Along each side of an orchard robot's hull, leads of 4 to 9 mm and 12 mm hoses need something to be tied to, and the bay covers need an edge to be screwed to; 400 are needed a year. Measured from the robot's centre plane, the ground and the rail's middle, a wall's inner face lies 268 mm out and begins 245 mm behind the middle, a shelf's top lies 330 mm up and ends 245 mm ahead of it, and the covers' underside is 376 mm up, with M5 screws 280 mm out at 115 and 225 mm to each side of the middle. A drive chain runs outboard, its near side 275.7 mm out and its top below 330 mm, in a damp bay where the leads must not reach it.

The rail has to be a screen, a tie bar and a cover ledge at once, and one folded angle does all three. I cut it from 1.5 mm S235, because it carries only leads, hoses and covers. Against the damp it is powder coated with the hull, once it is welded in.

The web is 92 mm high and stands 7.7 mm clear of the chain. The 26 mm flange turns outward above the chain, so the inboard side stays free for leads. Four 6.4 mm holes in it take pressed-in M5 nuts, since the sheet is too thin for a thread.

The body is 488 mm long and just fits between shelf and wall. A tongue 15 mm long and 40 mm high at each end then laps onto them for welding: one stands on the shelf, the other lies against the wall.

Sixteen 6 mm holes in four columns take cable ties at four heights. Between the columns the web is left whole. Three windows of 100 x 56 mm there would save 0.19 kg, but they would spoil the screen: their lower edges would lie 301 mm up, so up to the full 15 mm height of the chain's upper strand would run open behind them, and a slack lead could bow through and be chafed bare. The piece is symmetric end to end, so turned round it also fits the other side.

CAD program (CadQuery, mm):

```python
"""Cable rail. x runs outward from the robot's centre plane, y to the rear from the rail's middle, z up from the ground. Leads and hoses are tied through its holes, and the covers are screwed to its flange."""

import cadquery as cq

COVER_T = 1.5
DRIVE_WALL_X = 268
SHELF_Z = 330
CLINCH = {5: (6.4, 8.7, 2), 6: (8.7, 11, 4)}  # self-clinching nuts: hole, body, height
GUARD_Z = 376
CABLE_RAIL = (488, 92, 26)
CABLE_RAIL_NUTS = (-225, -115, 115, 225)
COVER_NUT_X = DRIVE_WALL_X + 12

(length, high, flange), x = CABLE_RAIL, DRIVE_WALL_X - COVER_T
bend = 1.5 + COVER_T  # outside radius

# folded sheet: flange on top, web down the inner side
rail = (
    cq.Workplane("XZ")
    .moveTo(x + flange, GUARD_Z)
    .lineTo(x + bend, GUARD_Z)
    .tangentArcPoint((x, GUARD_Z - bend), relative=False)
    .lineTo(x, GUARD_Z - high)
    .lineTo(x + COVER_T, GUARD_Z - high)
    .lineTo(x + COVER_T, GUARD_Z - bend)
    .tangentArcPoint((x + bend, GUARD_Z - COVER_T), relative=False)
    .lineTo(x + flange, GUARD_Z - COVER_T)
    .close()
    .extrude(length / 2, both=True)
)

# the web runs on past both ends of the flange
ears = cq.Workplane("XY", origin=(x, 0, SHELF_Z)).box(
    COVER_T, length + 2 * 15, GUARD_Z - 6 - SHELF_Z, centered=(False, True, False)
)

# for cable ties; nothing wider, as the web keeps the leads off the chain
tie_holes = (
    cq.Workplane("YZ", origin=(x, 0, GUARD_Z - high / 2 - 1))
    .rarray(140, 24, 4, 4)
    .circle(3)
    .extrude(COVER_T)
)

nut_holes = (
    cq.Workplane("XY", origin=(0, 0, GUARD_Z))
    .pushPoints([(COVER_NUT_X, y) for y in CABLE_RAIL_NUTS])
    .circle(CLINCH[5][0] / 2)
    .extrude(-COVER_T)
)

result = rail.union(ears).cut(tie_holes).cut(nut_holes)
```
